This is the outboard half of the folding joint in a drone's arm. Datum: the joint's plane on the arm's axis, outboard positive.

- It swings 0 to 90° downwards on an 8 mm pin, 11 mm below the axis, between fork ears 14.2 mm apart. The fork offers a flat face above the pin, and a 45° bevel below it as the end stop.
- An arm tube of 37 mm bore butts against it at 49 mm. The tube's 3.1 mm hole for an M3 lock screw lies on top, at 97 mm.
- A sliding lock sleeve, bored 48.16 mm, has an internal M45 x 3 thread from 26 to 50 mm when locked.
- A lead liner passes through, 17.8 mm in diameter and centred 6.5 mm above the axis. Its 31.6 mm flange bears at 18 mm.
- Rotor thrust of 260 N acts 485 mm out. A dropped arm brings about 400 N m on the stop.
- Outdoor use; 360 a year.

Strength at the stop and a lasting thread point to 7075-T6, hard anodised. Spigot, bore and thread are turned in one chucking, so they share an axis. The knuckle is then milled and the pin's hole reamed.

The spigot is 36.8 mm in diameter and 55 mm long, which leaves 0.1 mm all round for adhesive; an M3 screw backs up the bond. With its 32 mm bore its section modulus is 2,095 mm³, so even the full 400 N m of a dropped arm gives 191 MPa there, against a yield of about 500; the lug is worked harder.

The male thread runs from 26 to 49 mm, behind a relief groove. The 48 mm knuckle in front guides the sleeve. A solid web carries the lug, which is 14 mm wide and rounded to 8 mm about the pin. An 18 mm hole takes the liner, and a 45° bevel under the pin meets the fork's at 90°.

CAD program (build123d, mm):

```python
"""Fold tongue."""

from build123d import *

TUBE_D = 40
SPIGOT_D = 36.8
SPIGOT_BORE = 32
LOCK_SCREW = 3
KNUCKLE_D = 48
KNUCKLE_R = 8
PIN_DROP = 11
PIN_D = 8
SET_BACK = 9
LAND_EDGE = -4
TONGUE_HALF = 7
WAY_D = 18
WAY_RISE = 6.5
WEB = 18
LOCK_THREAD = 45
RELIEF_D = 40.8
RELIEF_FROM = 21
THREAD_FROM = 26
TONGUE_SHOULDER, TONGUE_SCREW, TONGUE_END = 49, 97, 104
FLIP, ALONG = Rot(180, 0, 0), Rot(0, 90, 0)


def facing(point, way):
    """A place whose z axis points along way: a screw's head stands on that side."""
    return Plane(point, z_dir=way).location


def radial(angle, r, z):
    return Rot(0, 0, angle) * Pos(r, 0, z) * ALONG


TONGUE_LOCK = radial(180, TUBE_D / 2, TONGUE_SCREW)


def turned(*corners):
    """The half section of a round piece, from corners (radius, height) or (radius, height, chamfer)."""
    with BuildSketch() as section:
        Polygon(*[corner[:2] for corner in corners], align=None)
        for r, z, *size in corners:
            if size:
                chamfer(section.vertices().sort_by_distance((r, z, 0))[0], size[0])
    return Plane.XZ * section.sketch


def holes(places, d, depth=None):
    with Locations(*places):
        Hole(d / 2, depth)


def knuckle(side, ears):
    """Mills the nose of a fold fitting whose body lies on that side of z = 0; +x is down. The bevel is the stop at 90 degrees, sized for an arm that is let fall."""
    r, tip = KNUCKLE_D / 2, -side * KNUCKLE_R
    with BuildPart() as waste:
        with BuildSketch(Plane.XZ):
            Polygon((-r - 1, tip), (-r - 1, 0), (LAND_EDGE, 0), (LAND_EDGE, side * SET_BACK), (PIN_DROP + SET_BACK, side * SET_BACK), (r + 1, side * (r + 1 - PIN_DROP)), (r + 1, tip), align=None)
        extrude(amount=r + 1, both=True)
        for y0, y1 in ears:
            with BuildSketch(Plane.XZ.offset(-y1)):
                with Locations((PIN_DROP, side * SET_BACK / 2)):
                    SlotCenterToCenter(SET_BACK, 2 * KNUCKLE_R, rotation=90)
                with Locations((PIN_DROP, side * (SET_BACK + KNUCKLE_R))):
                    Rectangle(2 * KNUCKLE_R, 2 * KNUCKLE_R, mode=Mode.SUBTRACT)
            extrude(amount=y1 - y0, mode=Mode.SUBTRACT)
    add(waste.part, mode=Mode.SUBTRACT)
    holes([Pos(-WAY_RISE, 0, 0)], WAY_D, 2 * WEB)


def tongue_section():
    r, bore, spigot, thread, relief = KNUCKLE_D / 2, SPIGOT_BORE / 2, SPIGOT_D / 2, LOCK_THREAD / 2, RELIEF_D / 2
    return turned((0, -KNUCKLE_R), (r, -KNUCKLE_R), (r, RELIEF_FROM, 0.5), (relief, RELIEF_FROM), (relief, THREAD_FROM), (thread, THREAD_FROM), (thread, TONGUE_SHOULDER, 1.8), (spigot, TONGUE_SHOULDER),
                  (spigot, TONGUE_END, 1), (bore, TONGUE_END, 0.5), (bore, WEB), (0, WEB))


TONGUE_EARS = ((-TONGUE_HALF, TONGUE_HALF),)
PIN_AXIS, PIN_LEAD_IN = facing((PIN_DROP, 0, 0), (0, 1, 0)), 0.3


def pin_mouths(ears):
    return [PIN_AXIS * Pos(0, 0, ears[-1][1]), PIN_AXIS * Pos(0, 0, ears[0][0]) * FLIP]


def pin_hole(ears):
    with Locations(*pin_mouths(ears)):
        CounterSinkHole(PIN_D / 2, PIN_D / 2 + PIN_LEAD_IN, counter_sink_angle=90)


with BuildPart() as part:
    revolve(tongue_section())
    knuckle(1, TONGUE_EARS)
    pin_hole(TONGUE_EARS)
    holes([TONGUE_LOCK], LOCK_SCREW, 8)

result = part.part
```
